We want the main length of a boat's rudder, for 10 boats a year. It turns by 45° each way behind a strut, and it should need little torque.

Zero height is the top of the lower bearing. A 16 mm stainless stock runs up through the blade, with M6 threads across it, fore and aft, at heights 63 and 243. An M6 x 30 cap screw goes into each from the nose, and clamps a sleeve, 10 mm across and 4 mm long, on the stock. The strut's tail stands 63 mm ahead of the stock's centre. At height 381 a separate head piece continues the same profile; its plugs will be made to fit whatever the blade offers. This length needs at least 0.085 m² of side area.

Towed at 5 knots and hard over, it passes 30 N m to the stock. It lives in sea water, and air or water trapped inside must not upset the boat's trim.

A hollow foil with inner ribs suits laser sintering in PA12. At ten a year a mould wouldn't pay, and paint seals the pores.

The chord is 255 mm and the length 378 mm, so the area is 0.096 m². The nose lies 60 mm ahead of the stock, 3 mm clear of the strut. That puts the stock at 24% of the chord, close to where the water's force acts at small angles, so steering stays light.

The section is 32 mm thick, with walls of about 4 mm round three cells. The cells are open at the top for the head's plugs, and each has a 6 mm drain at the foot. The drains alone don't flood them: under a closed top the aft cell, which no screw hole reaches, would keep about 0.35 litres of air and lift the stern by 3.5 N. So each cell also has a 5 mm vent through the port skin, with its centre 30 mm below the joint. Water comes in at the foot while the air leaves above, and it runs out again when the boat is lifted. I ask the head's designer to let the plugs reach no more than 25 mm down, which keeps them 2.5 mm clear of the vents. If plugs and head are hollow, about 0.05 litres of air stays above the aft cell's vent, and lifts by only 0.5 N. The model below leaves out the head.

Sintering strays, so the cross holes are drilled afterwards in a jig. Each has a 10.4 mm seat from the nose and a 6.4 mm hole behind the stock. At 15 N m a screw and a 26 mm lever, the plastic carries about 580 N at each end, roughly 10 MPa at the screw's tip.

The part in FreeCAD (millimetres):

```python
"""Rudder blade. z runs up from its foot, which stands 3 above the top of the lower bearing; y runs aft from the stock's centre."""

import math
import FreeCAD as App
import Part
from FreeCAD import Vector

X = Vector(1, 0, 0)
Y = Vector(0, 1, 0)
Z = Vector(0, 0, 1)
SPACER_D = 10
RUDDER_H = 430
RUDDER_CHORD = 255
RUDDER_T = 32
RUDDER_NOSE = -60  # the stock lies just ahead of the quarter chord, which balances the blade
RUDDER_HEAD = 52  # the blade is sintered in two lengths
RUDDER_CELLS = (((-46, 6), (-22, 10.5)), ((22, 12.2), (40, 12.2), (72, 10.4)), ((76, 10.1), (120, 6.2), (150, 2.9)))
STOCK_D = 16
RUDDER_SCREWS = (60, 240, 404)


def bore(point, way, d, depth):
    return Part.makeCylinder(d / 2, depth, Vector(*point), way)


def naca(chord, thickness, nose, tail=0.8):
    """The upper half of a symmetrical four-digit section as (y, half thickness), from the nose to a blunt tail."""
    half = lambda u: 5 * thickness * (0.2969 * math.sqrt(u) - 0.126 * u - 0.3516 * u ** 2 + 0.2843 * u ** 3 - 0.1036 * u ** 4) + tail * u
    return [(nose + chord * u, half(u)) for u in (k * k / 100 for k in range(11))]


def wing_face(half, z):
    """A closed section at height z from its upper half."""
    points = [Vector(t, y, z) for y, t in half[::-1]] + [Vector(-t, y, z) for y, t in half[1:]]
    curve = Part.BSplineCurve()
    curve.interpolate(Points=points, Parameters=[float(k) for k in range(len(points))])
    tail = Part.LineSegment(points[-1], points[0])
    return Part.Face(Part.Wire([curve.toShape(), tail.toShape()]))


def cell_face(half, z):
    """A hollow in a wing at height z, from the corners of its upper half."""
    points = [Vector(t, y, z) for y, t in half] + [Vector(-t, y, z) for y, t in half[::-1]]
    return Part.Face(Part.makePolygon(points + points[:1]))


def blade_holes(heights, nose, cell):
    """Drilled from the nose after sintering, at the pitch of the shaft's threads: the seat of a sleeve, and behind the shaft that of the screw's tip."""
    holes = []
    for z in heights:
        holes.append(bore((0, nose, z), Y, SPACER_D + 0.4, -nose))
        holes.append(bore((0, 0, z), Y, 6.4, cell + 1))
    return holes


def rudder_holes(z0, z1):
    return blade_holes([z for z in RUDDER_SCREWS if z0 < z < z1], RUDDER_NOSE, RUDDER_CELLS[1][0][0] + 3)


def rudder_length(z0, z1):
    """A length of the blade with the bore for the stock and the cross screws that fall in it."""
    part = wing_face(naca(RUDDER_CHORD, RUDDER_T, RUDDER_NOSE), z0).extrude(Z * (z1 - z0))
    part = part.cut(bore((0, 0, z0), Z, STOCK_D + 0.4, z1 - z0))
    for hole in rudder_holes(z0, z1):
        part = part.cut(hole)
    return part


RUDDER_JOINT = RUDDER_H - RUDDER_HEAD

blade = rudder_length(0, RUDDER_JOINT)
for cell in RUDDER_CELLS:
    blade = blade.cut(cell_face(cell, 4).extrude(Z * RUDDER_H))
    blade = blade.cut(bore((0, cell[0][0] + 14, 0), Z, 6, 5))  # drain
    blade = blade.cut(bore((0, cell[0][0] + 14, RUDDER_JOINT - 30), X, 5, RUDDER_T))  # vent to port, just under the head's plugs

result = blade
Part.show(result)
```
